- A pair of these joins a motor to the lead screw of a telescopic arm. The shafts are parallel, 50 mm apart, and must turn at the same speed. 120 a year.
- Datum: the face of the block that both shafts stick out of.
- Shafts: 8 mm, each with a 2 mm wide parallel key, 7 mm long.
- On the screw's shaft, the bearing lies flush with the datum. Its inner ring is 17 mm across and turns with the gear; its outer ring stands still.
- Torque 2 N m, at times 3 N m, both ways, at about 250 rpm.
- Room: a greased, closed space 14 mm deep, which also takes a 3 mm retaining washer, and 55 mm across round each shaft.

Equal speed at 50 mm between shafts means two equal gears of 50 mm pitch diameter. Module 1 with 50 teeth makes them 52 mm across, inside the 55 mm space. One drawing serves both shafts.

The tooth load is small: 3 N m on 25 mm is 120 N, so an 8 mm face is ample. The key is the harder case. 3 N m on a 4 mm radius is 750 N, on about 0.8 × 5 mm of keyway flank, or some 190 MPa, and it reverses. Case-hardened 16MnCr5 stands that and the tooth wear.

A hub 16 mm across stands 1 mm proud. It bears on the bearing's inner ring and keeps the gear clear of the outer one. Gear and washer together take 12 of the 14 mm.

The blank is turned and reamed, then hobbed and broached. After hardening the 8 mm bore is ground.

The model, in FreeCAD:

```python
"""Boom gear. z = 0 is its face away from the block; the hub's end, at z = 9, lies on the datum."""

import FreeCAD as App
import Part
from FreeCAD import Vector
from math import acos, cos, degrees, pi, radians, sin, tan

BOOM_GEAR_TEETH, BOOM_GEAR_T = 50, 8
MOTOR_SHAFT = 8
KEYS = {8: (2, 1.2, 1), 9: (3, 1.8, 1.4), 10: (3, 1.8, 1.4), 12: (4, 2.5, 1.8), 20: (6, 3.5, 2.8), 22: (6, 3.5, 2.8), 25: (8, 4, 3.3)}  # DIN 6885: width, depth in shaft, in hub


def polar(radius, angle, z=0):
    return Vector(radius * cos(radians(angle)), radius * sin(radians(angle)), z)


def keyway(shaft, z):
    """A broached keyway on the +x side of a bore."""
    width, _, deep = KEYS[shaft]
    return Part.makeBox(shaft / 2 + deep, width, z[1] - z[0], Vector(0, -width / 2, z[0]))


def involute_wheel(module, teeth, backlash, addendum, z):
    """Face of a 20 degree spur gear with a tooth on +x, at height z."""
    pitch_r = module * teeth / 2
    base, tip, root = pitch_r * cos(radians(20)), pitch_r + addendum * module, pitch_r - 1.25 * module
    involute = lambda r: tan(acos(base / r)) - acos(base / r)
    half = lambda r: degrees((pi * module / 2 - backlash) / (2 * pitch_r) + involute(pitch_r) - involute(r))
    middle, step, edges = (root + tip) / 2, 360 / teeth, []
    for k in range(teeth):
        a = k * step
        for points in (
            [polar(r, a - half(r), z) for r in (root, middle, tip)],
            [polar(tip, a + side * half(tip), z) for side in (-1, 0, 1)],
            [polar(r, a + half(r), z) for r in (tip, middle, root)],
            [polar(root, a + b, z) for b in (half(root), step / 2, step - half(root))],
        ):
            edges.append(Part.Arc(*points).toShape())
    return Part.Face(Part.Wire(edges))


def backlash_of(module):
    return 0.08 * module


def turn(section):
    """A turned shape from its corners (radius, z)."""
    points = [Vector(r, 0, z) for r, z in section]
    face = Part.Face(Part.makePolygon(points + points[:1]))
    return face.revolve(Vector(0, 0, 0), Vector(0, 0, 1), 360)


tip = BOOM_GEAR_TEETH / 2 + 1
hub, bore = 16 / 2, MOTOR_SHAFT / 2
end = BOOM_GEAR_T + 1
edge = 0.3
over = 1  # the blank stands out past the tooth tips, its chamfers run on at 45 degrees

blank = turn([
    (bore + edge, 0),
    (tip - edge, 0),
    (tip + over, edge + over),
    (tip + over, BOOM_GEAR_T - edge - over),
    (tip - edge, BOOM_GEAR_T),
    (hub, BOOM_GEAR_T),
    (hub, end - edge),
    (hub - edge, end),
    (bore + edge, end),
    (bore, end - edge),
    (bore, edge),
])
# half a tooth round, so that the seam falls in a gap
blank.rotate(Vector(0, 0, 0), Vector(0, 0, 1), 180 / BOOM_GEAR_TEETH)

wheel = involute_wheel(1, BOOM_GEAR_TEETH, backlash_of(1), 1, -1).extrude(Vector(0, 0, end + 2))

gear = blank.common(wheel)
gear = gear.cut(keyway(MOTOR_SHAFT, (0, end)))

result = gear.removeSplitter()
Part.show(result)
```
